One end of a duplex roller chain is tied to the jaw of a wrench by this pin. Measured from the chain's mid-plane, the jaw's two lugs reach from 0.9 to 9.2 mm on each side and are bored 3.5 mm. The chain's end link has a 1.6 mm plate in the middle and 1 mm plates outside the lugs, 20.8 mm over all, with 3.28 mm holes. The chain pulls with up to 5 kN while the link folds as much as 105° each way on the jaw. The pin goes in after the chain has been threaded through the tool, and then stays for the tool's life. There is one per tool, so 20,000 a year, in oily service.

With three plates and two lugs the pin is cut across in four planes, so 5 kN over 4 × 8.45 mm² is about 150 MPa at a diameter of 3.28 mm. That size fills the plates' holes and leaves 0.22 mm of play in the jaw, where the turning takes place.

The shank rubs there under load, so I choose 16MnCr5 with a hard case 0.3 mm deep over a tough core. One head is cold formed beforehand. The other end is left soft and riveted once the pin is through, which needs only a bench press and cannot be undone by accident. Both heads are 3.8 mm across and 0.8 mm high with rounded rims, making the pin 22.4 mm long over all.

The model, in FreeCAD:

```python
"""Anchor pin, drawn as fitted: one head formed beforehand, the other riveted in place."""

import FreeCAD as App
import Part
from FreeCAD import Vector

PIN_D = 3.28
CHAIN_W, RIVET_D, RIVET_H, RIVET_R = 20.8, 3.8, 0.8, 0.4

shank = Part.makeCylinder(PIN_D / 2, CHAIN_W, Vector(0, 0, -CHAIN_W / 2))
top_head = Part.makeCylinder(RIVET_D / 2, RIVET_H, Vector(0, 0, CHAIN_W / 2))
bottom_head = Part.makeCylinder(RIVET_D / 2, RIVET_H, Vector(0, 0, -CHAIN_W / 2 - RIVET_H))
pin = shank.multiFuse([top_head, bottom_head]).removeSplitter()

# Round the outer rim of both heads
end_z = CHAIN_W / 2 + RIVET_H
rims = [e for e in pin.Edges if abs(abs(e.CenterOfMass.z) - end_z) < 1e-4]
pin = pin.makeFillet(RIVET_R, rims)

result = pin
Part.show(result)
```
